An air piston moves this part 8 mm along its axis, and it must drive three jaws, 120° apart, 6 mm outward and back. Measure from the face between cylinder and jaw guide, jaws closed. The piston seats 24.5 mm behind it, with a 25 mm socket 8.5 mm deep and an M20 x 1 thread 10.5 mm long. The guide has a 25 mm bore, less 0.025 mm of coating, and in front a pocket 49 mm across from 4.5 to 22.5 mm. A lip seal in that bore and an O-ring in the piston's socket close on the rod. Each jaw's top lies at 9.5 mm, where its inner face is at radius 14 mm and slopes 3 in 4, inward going forward. That face carries two ribs, 17.94 mm over both and 3.1 mm thick, on a 9.4 mm web, with a 3.4 mm gap behind them. The piston pushes with 1,178 N and pulls with 884 N, in grease; 1,000 a year.

Rod and driving head are one piece, turned from 42CrMo4 bought at 30 HRC, so nothing warps in hardening after the tracks are cut.

The head is 48 mm across and 9 mm thick, which leaves 0.5 mm at each end of the pocket. Its three sloping T-tracks are milled on an angle plate: 18.5 mm wide and 3.2 mm deep behind 3 mm lips, with an 11.4 mm neck. The floors push the jaws out and the lips pull them in. Each jaw's pull is 884/3/sin 36.9° = 491 N; with the jaws closed it lies on 32 mm², so 15 MPa. The roots have 0.5 mm radii.

The rod is ground to 24.91 mm, and 15 µm of nickel against rust and wear brings it to 24.94 mm. An undercut beside the head lets the wheel run out. Flat chamfers round the track mouths lead the ribs in at assembly.

CAD program (build123d, mm):

```python
"""Cam, from the front face of its head, which lies 14 mm in front of the face between cylinder and guide when the jaws are closed; +z runs back, to the piston."""

import math
from build123d import *

HEIGHT = 80  # mounting face to jaw pads
PISTON_STROKE, JAW_STROKE = 8, 6
SLOPE = math.degrees(math.atan(JAW_STROKE / PISTON_STROKE))  # of the wedge, from the axis
PLAY = 0.06  # sliding fits of ground steel; an anodised slot or bore takes 0.025 of it
NICKEL = 0.015
LEAD = 0.5  # lead-in chamfers
SEAL_LEAD = 1.2  # length of the shallow chamfers that a seal passes
BODY_L = 46
CLIP_AT = 2
CAP_T = 7
PISTON_L = 19
SOCKET_L = 8.5
ROD_D, HEAD_D, HEAD_T = 25, 48, 9
THREAD_D = 20
THREAD_L = 10.2
RELIEF_D = 18.4
RELIEF_L = 2.5
SHOULDER_Z, UNDERCUT_D, UNDERCUT_L = 38.5, 24.2, 2  # the grinding wheel runs out in the undercut
TRACK_R = 14  # where the track's floor passes the top of the closed jaw
TRACK_W = 18.5
RIB = 3.2
LIP = 3
TRACK_LEAD, TRACK_RAMP = 0.6, 30  # lead-in round the mouth of each track: width, and angle from the head's back
TEE_TOP = 9.5
NECK_W = 11.4
JAW_H = HEIGHT - BODY_L - TEE_TOP
ROOT_R = 0.5
FINGER_H = 31
CLIP_T = 2
PAD_Z = FINGER_H
REAR_Z = PAD_Z + HEIGHT
CLIP_Z = REAR_Z - CLIP_AT - CLIP_T
CAP_Z = CLIP_Z - CAP_T  # air and piston keep the cap against the circlip
PISTON_Z = CAP_Z - PISTON_L
CAM_Z = PISTON_Z + SOCKET_L - SHOULDER_Z
FROM_LEFT = (Align.MIN, Align.CENTER)


def track_plane(x, z, slope=SLOPE):
    """The floor of a wedge track through (x, z): its x runs up the slope, its z points at the jaw."""
    sin, cos = math.sin(math.radians(slope)), math.cos(math.radians(slope))
    return Plane((x, 0, z), x_dir=(sin, 0, cos), z_dir=(cos, 0, -sin))


def on_track(track, off, z):
    """The point at height z that lies so far off a track's floor."""
    plane = track.offset(off)
    return plane.origin + plane.x_dir * ((z - plane.origin.Z) / plane.x_dir.Z)


def across(track):
    """The plane of a track's section: its x points from the floor at the jaw."""
    return Plane(track.origin, x_dir=track.z_dir, z_dir=track.x_dir)


CAM_TRACK = track_plane(TRACK_R, PAD_Z + JAW_H - CAM_Z)


def half_section(points):
    """A face in the XZ plane through (diameter, z) points."""
    with BuildSketch(Plane.XZ) as section:
        Polygon(*[(d / 2, z) for d, z in points], align=None)
    return section.sketch


def groove(mouth_d, floor_d, z, width):
    return half_section([(mouth_d, z), (floor_d, z), (floor_d, z + width), (mouth_d, z + width)])


CAM_L = SHOULDER_Z + THREAD_L
CAM_THREAD = [(RELIEF_D, CAM_L), (THREAD_D, CAM_L - (THREAD_D - RELIEF_D) / 2), (THREAD_D, SHOULDER_Z)]
GROUND_D = ROD_D - PLAY - 2 * NICKEL
CAM_ROD = [(GROUND_D - 2 * LEAD, SHOULDER_Z), (GROUND_D, SHOULDER_Z - SEAL_LEAD), (GROUND_D, HEAD_T)]
CAM_HEAD = [(HEAD_D - 2 * LEAD, HEAD_T), (HEAD_D, HEAD_T - LEAD), (HEAD_D, LEAD), (HEAD_D - 2 * LEAD, 0)]
VEE_R, VEE_HALF = on_track(CAM_TRACK, RIB / 2, HEAD_T).X, RIB / 2 / math.cos(math.radians(SLOPE)) + TRACK_LEAD
VEE_L = TRACK_W + 2 * (TRACK_LEAD - VEE_HALF)

with BuildPart() as track:
    with BuildSketch(across(CAM_TRACK)):
        RectangleRounded(RIB, TRACK_W, ROOT_R, align=FROM_LEFT)
        with Locations((RIB, 0)):
            Rectangle(LIP, NECK_W, align=FROM_LEFT)
        with Locations((RIB + LIP, 0)):
            Rectangle(HEAD_T, HEAD_D, align=FROM_LEFT)
    extrude(amount=HEAD_D / 2, both=True)
with BuildPart() as cam:
    revolve(half_section([(0, CAM_L), *CAM_THREAD, *CAM_ROD, *CAM_HEAD, (0, 0)]), Axis.Z)
    revolve(groove(ROD_D, RELIEF_D, SHOULDER_Z, RELIEF_L), Axis.Z, mode=Mode.SUBTRACT)
    revolve(groove(HEAD_D, UNDERCUT_D, HEAD_T, UNDERCUT_L), Axis.Z, mode=Mode.SUBTRACT)
    with PolarLocations(0, 3):
        add(track.part, mode=Mode.SUBTRACT)
    with BuildSketch(Plane.XY.offset(HEAD_T)):
        with PolarLocations(VEE_R, 3):
            SlotCenterToCenter(VEE_L, 2 * VEE_HALF, rotation=90)
    extrude(amount=-1.5 * TRACK_LEAD, taper=90 - TRACK_RAMP, mode=Mode.SUBTRACT)

result = cam.part
```
